Four quadcopter arms, each 5 mm thick, need a plate over their roots that clamps them and carries the flight electronics. Measure from the centre line, midway between the rotor rows, y toward the tail.

M3 screws come up through the arms. Those at (±34.5, -44) and (±32, 33) go on into 5 mm standoffs that stand on your plate. Those at (±31, -31) and (±31, 14) must find their thread in it, and so must the board screws at (±15.25, -24.75) and (±15.25, 5.75). A smaller board uses loose M3 screws at (±10, -19.5) and (±10, 0.5). A base plate lies under the arms. Repeat its cross-shaped opening, centred on (0, -9.5) under the boards, and its two cable-tie slots, centred on (±6, 24).

Screw lengths and standoffs allow 2 mm for the plate. Anything on top may rise 3 mm. Under thrust an arm pushes up with 145 N near its standoff. The arms must come out without this plate being lifted. Quantity: 2,000 a year, for outdoor use.

Eight places need a thread, but 2 mm of aluminium holds only four turns of M3. I press a hardened self-clinching nut into each. It gives 2.9 mm of thread, and its flange lies on top, so the screw pulls it tighter into the plate. It stands 1.5 mm high, within the 3 mm allowed.

The plate is milled from 7075-T6 and anodised. The nut seats are 4.25 mm and keep sharp edges, for the clinching rings to bite.

Pockets in the underside leave a 0.6 mm floor. Bosses 8 mm across surround the clamp screws and nuts, and ribs join each arm's screws to the board screw at its inner end. The standoff holes are 3.1 mm, to place the arms closely. The small board gets plain 3.2 mm holes.

The part in CadQuery (millimetres):

```python
"""Middle plate."""

import math
import cadquery as cq


class Round(tuple):
    """A node (x, y, r) whose circle the contour follows; a negative r curves inward."""


UP = cq.Vector(0, 0, 1)
PLATE = 2
CORNER = 1.5  # smallest inside radius, for a 2.5 mm cutter
LEAD_IN = 0.3  # on the side of a hole that its screw or post enters
FLOOR = 0.6
RIM = 1
RIB = 1.5
BOSS = 3
CLAMP_BOSS = 4
LEAST_FIELD = 4  # mm2; smaller ones stay solid
M3_CLEAR = 3.2
ROOT_HOLE = 3.1  # a closer fit where two screws set an arm's heading
NUT_SEAT = 4.25
FRONT_POST = (34.5, -44)
REAR_POST = (32, 33)
FRONT_NUT, REAR_NUT = (31, -31), (31, 14)
ROOT_LOBE = 5.5
SHOULDER = 4
SMALL_PATTERN, LARGE_PATTERN = 20, 30.5
STACK_STATION = -9.5
WAIST = Round((49.5, -8.5, -22.5))
CLAMP_EDGE = [Round((*FRONT_POST, ROOT_LOBE)), Round((*FRONT_NUT, ROOT_LOBE)), WAIST, Round((*REAR_NUT, ROOT_LOBE)), (34, 24, 15), Round((*REAR_POST, SHOULDER))]
MIDDLE_OUTLINE = [(0, -46, 30), (22, -51, 10), *CLAMP_EDGE, (22, 33, 8)]
STACK_OPENING = [(4.7, -12, 2.5), (4.7, -4.7, 4), (12, -4.7, 2.5), (12, 4.7, 2.5), (4.7, 4.7, 4), (4.7, 12, 2.5)]
TIE_SLOT_AT, TIE_SLOT_LENGTH, TIE_SLOT_WIDTH, TIE_SLOT_ANGLE = (6, 24), 10, 4.2, 65
FRONT_FORK, REAR_FORK = ((LARGE_PATTERN / 2, STACK_STATION + way * LARGE_PATTERN / 2) for way in (-1, 1))
CLAMP_RIBS = [  # from each arm's screws to its fork, and across the body
    [(0, FRONT_POST[1]), FRONT_POST, FRONT_FORK], [FRONT_NUT, FRONT_FORK], [(0, REAR_POST[1]), REAR_POST, REAR_FORK], [REAR_NUT, REAR_FORK],
]


def contour(nodes):
    """The wire round an anticlockwise list of corners and rounds, made of tangent lines and arcs."""
    centres = [cq.Vector(n[0], n[1], 0) for n in nodes]
    wraps = [n[2] if isinstance(n, Round) else 0 for n in nodes]
    ways = []
    for k in range(len(nodes)):
        span = centres[k] - centres[k - 1]
        lean = (wraps[k] - wraps[k - 1]) / span.Length
        along = span.normalized()
        ways.append(along * math.sqrt(1 - lean**2) + along.cross(UP) * lean)
    arcs = []
    for node, centre, wrap, way_in, way_out in zip(nodes, centres, wraps, ways, ways[1:] + ways[:1]):
        back = 0 if wrap else node[2] * math.tan(way_in.getAngle(way_out) / 2)
        start = centre + way_in.cross(UP) * wrap - way_in * back
        end = centre + way_out.cross(UP) * wrap + way_out * back
        arcs.append((start, way_in, end))
    edges = []
    for arc, following in zip(arcs, arcs[1:] + arcs[:1]):
        edges += [cq.Edge.makeTangentArc(*arc), cq.Edge.makeLine(arc[2], following[0])]
    return cq.Wire.assembleEdges(edges)


def opposite(nodes):
    """The same nodes on the -x side, still anticlockwise."""
    return [type(n)((-n[0], *n[1:])) for n in reversed(nodes)]


def whole(half):
    return half + opposite([n for n in half if n[0]])


def symmetric(half):
    return contour(whole(half))


def both_sides(*places):
    return [(side * x, y) for x, y in places for side in (1, -1)]


def square(station, pitch):
    return both_sides((pitch / 2, station - pitch / 2), (pitch / 2, station + pitch / 2))


def prism(wires, height):
    return cq.Workplane("XY").add(wires).toPending().extrude(height)


def clamp_openings(margin=0):
    """What base and middle plate share: the cross under the stack, and two slots for a cable tie."""
    cross = symmetric(STACK_OPENING)
    openings = prism(cross.offset2D(margin) if margin else [cross], PLATE).translate((0, STACK_STATION, 0))
    for place, side in zip(both_sides(TIE_SLOT_AT), (1, -1)):
        slot = (
            cq.Workplane("XY")
            .moveTo(*place)
            .slot2D(TIE_SLOT_LENGTH + 2 * margin, TIE_SLOT_WIDTH + 2 * margin, side * TIE_SLOT_ANGLE)
            .extrude(PLATE)
        )
        openings = openings.union(slot)
    return openings


def pockets(outline, bosses, ribs):
    """The fields of a plate's underside between its rims, its bosses {radius: places} and its ribs, which are given for the +x half."""
    cores = prism(outline.offset2D(-RIM - CORNER), PLATE).cut(clamp_openings(RIM + CORNER))
    for radius, places in bosses.items():
        cores = cores.cut(cq.Workplane("XY").pushPoints(places).circle(radius + CORNER).extrude(PLATE))
    width = RIB + 2 * CORNER
    for rib in ribs:
        for (x0, y0), (x1, y1) in zip(both_sides(*rib), both_sides(*rib[1:])):
            length = math.hypot(x1 - x0, y1 - y0)
            angle = math.degrees(math.atan2(y1 - y0, x1 - x0))
            cores = cores.cut(
                cq.Workplane("XY")
                .moveTo((x0 + x1) / 2, (y0 + y1) / 2)
                .slot2D(length + width, width, angle)
                .extrude(PLATE)
            )
    fields = [face for face in cores.faces(">Z").vals() if face.Area() > LEAST_FIELD]
    wires = [wire for field in fields for wire in field.outerWire().offset2D(CORNER)]
    return prism(wires, -PLATE).translate((0, 0, -FLOOR))


POST_PLACES = both_sides(FRONT_POST, REAR_POST)
NUT_PLACES = both_sides(FRONT_NUT, REAR_NUT, FRONT_FORK, REAR_FORK)

board_places = square(STACK_STATION, SMALL_PATTERN)
outline = symmetric(MIDDLE_OUTLINE)
plate = (
    prism([outline], PLATE)
    .cut(clamp_openings())
    .cut(pockets(outline, {CLAMP_BOSS: POST_PLACES + NUT_PLACES, BOSS: board_places}, CLAMP_RIBS))
)
for places, diameter in ((POST_PLACES, ROOT_HOLE), (board_places, M3_CLEAR), (NUT_PLACES, NUT_SEAT)):
    plate = plate.cut(cq.Workplane("XY").pushPoints(places).circle(diameter / 2).extrude(PLATE))
plate = (
    plate.faces("<Z")
    .edges("%CIRCLE")
    .filter(lambda edge: edge.IsClosed() and round(2 * edge.radius(), 2) in (ROOT_HOLE, M3_CLEAR))
    .chamfer(LEAD_IN)
)

result = plate
```
